- Knob that sets a pasta machine's roller gap: pull out, turn, let go.
- Datum: outer face of a fixed 2 mm index plate; distances run outward on the shaft's axis.
- Plate: nine 3.3 mm holes at 15 mm radius, over half a turn. A 3 × 10 mm dowel in the dial engages them.
- Cover: outer face at 1.6 mm, with a 13 mm hole and a 3.5 mm curved slot for the dowel. A 2 mm hole, 21 mm above the shaft's axis, is the mark that the settings are read against.
- Shaft: 5.9 mm with a flat 2.2 mm from its axis, up to a 16 mm washer at 14.6 mm; an M4 nut and stub reach 22.1 mm.
- Spring: 13 mm outside, 11 inside; 12 N at 10.5 mm long, 16 N at 8 mm. It pushes the dial inward from the washer.
- Snap cap: 37.9 mm across, seat 10 mm deep, four prongs flared to 38.6 mm.
- Torque: 1.2 N m.
- Floury fingers. 100,000 a year.

A hollow knob with a hub, a pin boss and a cap seat is a die-casting job: zinc, with walls near 2 mm, drafted and cored from the open side, then chromed. Only the working bores, and the cap's seat with its groove, are cut afterwards.

The dial flares from 38 to 43 mm, which gives fingers a hold for the pull. Its floor lies 2.1 mm from the plate, 0.5 mm clear of the cover. A 12 mm boss passes the cover and rests on the plate.

The hub fits inside the spring and ends 2.5 mm short of the washer. That is the pull's stop. The dowel enters the plate by 1.9 mm, so 2.5 mm frees it. Its bore is 2.98 mm, a press fit 6 mm long. At 15 mm radius, 1.2 N m puts about 80 N on it.

The D-shaped hole leaves 0.05 mm at the shaft's flat. A 38.8 mm groove at the bottom of the seat catches the cap's prongs, and nine grooves outside mark the settings.

The part in CadQuery (millimetres):

```python
"""Dial.

z = 0 is the face of its floor toward the cover, 2.1 mm outward of the index plate's outer face; +Z points outward.
BRACE is the index plate. Names that end in _AT, _FROM, _TO or _END count from the machine's middle.
"""

import math
import cadquery as cq

END_PLAY = 0.4
SETTINGS = 9
SHAFT_BORE = 6
SHAFT_PLAY = 0.1
SHAFT_FLAT = 2.2
ROWS_AT = 76.8
GEAR_HUB = 0.3
ROLLER_GEAR_WIDTH = 3.3
ROWS_END = ROWS_AT + 2 * (ROLLER_GEAR_WIDTH + GEAR_HUB)
BRACE_AT = ROWS_END + END_PLAY
BRACE_T = 2
DIAL_D, DIAL_NECK, DIAL_FROM, DIAL_TO, DIAL_WALL, DIAL_PULL = 43, 38, 88.5, 108.5, 2, 2.5
DIAL_BOSS, DIAL_HUB, DIAL_SEAT, DIAL_SEAT_L, DIAL_ROUND = 12, 10.2, 38, 10, 2
INDEX_R = 15
PIN_L = 10
PIN_SEAT_D = 2.98
PIN_AT = BRACE_AT + 0.1
CATCH_D = 38.8
CATCH_W = 0.6
SEAT_LEAD = 0.3
WASHER_AT = 101


def turned(*points):
    """A solid of revolution about Z from (radius, z) corners."""
    return cq.Workplane("XZ").polyline(points).close().revolve(360, (0, 0, 0), (0, 1, 0))


def dial_room():
    """The dial's hollow; it begins above the floor, at z = DIAL_WALL."""
    top, hub = DIAL_TO - DIAL_FROM, WASHER_AT - DIAL_PULL - DIAL_FROM
    post = cq.Solid.makeCone(3.9, 3.6, PIN_AT + PIN_L - DIAL_FROM, cq.Vector(-INDEX_R, 0, 0))
    return (
        turned((0, hub), (DIAL_HUB / 2 - 0.2, hub), (DIAL_HUB / 2, DIAL_WALL), (DIAL_NECK / 2 - DIAL_WALL, DIAL_WALL), (DIAL_SEAT / 2 - 0.5, top - DIAL_SEAT_L),
               (DIAL_SEAT / 2, top - DIAL_SEAT_L), (DIAL_SEAT / 2, top), (0, top))
        .faces("<Z").edges("%CIRCLE").fillet(0.4)
        .cut(post)
    )


def dial_hole(length):
    r, flat_at = SHAFT_BORE / 2, SHAFT_FLAT + SHAFT_PLAY / 2
    y = math.sqrt(r**2 - flat_at**2)
    return (
        cq.Workplane("XY", origin=(0, 0, BRACE_AT + BRACE_T - DIAL_FROM))
        .moveTo(flat_at, -y)
        .threePointArc((-r, 0), (flat_at, y))
        .close()
        .extrude(length)
    )


top, boss = DIAL_TO - DIAL_FROM, BRACE_AT + BRACE_T - DIAL_FROM
dial = (
    turned((0, boss), (DIAL_BOSS / 2 - 0.1, boss), (DIAL_BOSS / 2, -0.5), (DIAL_BOSS / 2 + 0.3, 0), (DIAL_NECK / 2, 0), (DIAL_D / 2 - 0.05, top - 2 * DIAL_ROUND), (DIAL_D / 2, top - DIAL_ROUND), (DIAL_D / 2, top), (0, top))
    .faces(">Z").edges("%CIRCLE").fillet(DIAL_ROUND - 0.05)
    .cut(dial_room())
    .cut(cq.Workplane("XY", origin=(0, 0, top - DIAL_SEAT_L)).circle(CATCH_D / 2).extrude(CATCH_W))
)
dial = dial.faces(">Z").edges(cq.selectors.RadiusNthSelector(0)).chamfer(SEAT_LEAD)
dial = dial.cut(dial_hole(top))

tick = cq.Solid.makeCone(0.65, 0.45, 10).rotate(cq.Vector(0, 0, 0), cq.Vector(0, 1, 0), 8)
ticks = (
    cq.Workplane("XY", origin=(0, 0, -1))
    .polarArray(DIAL_NECK / 2, 90, 180, SETTINGS)  # one tick a setting
    .eachpoint(lambda loc: tick.moved(loc), useLocalCoordinates=True)
)
dial = dial.cut(ticks)
dial = dial.cut(cq.Workplane("XY", origin=(-INDEX_R, 0, 0)).circle(PIN_SEAT_D / 2).extrude(top))

result = dial
```
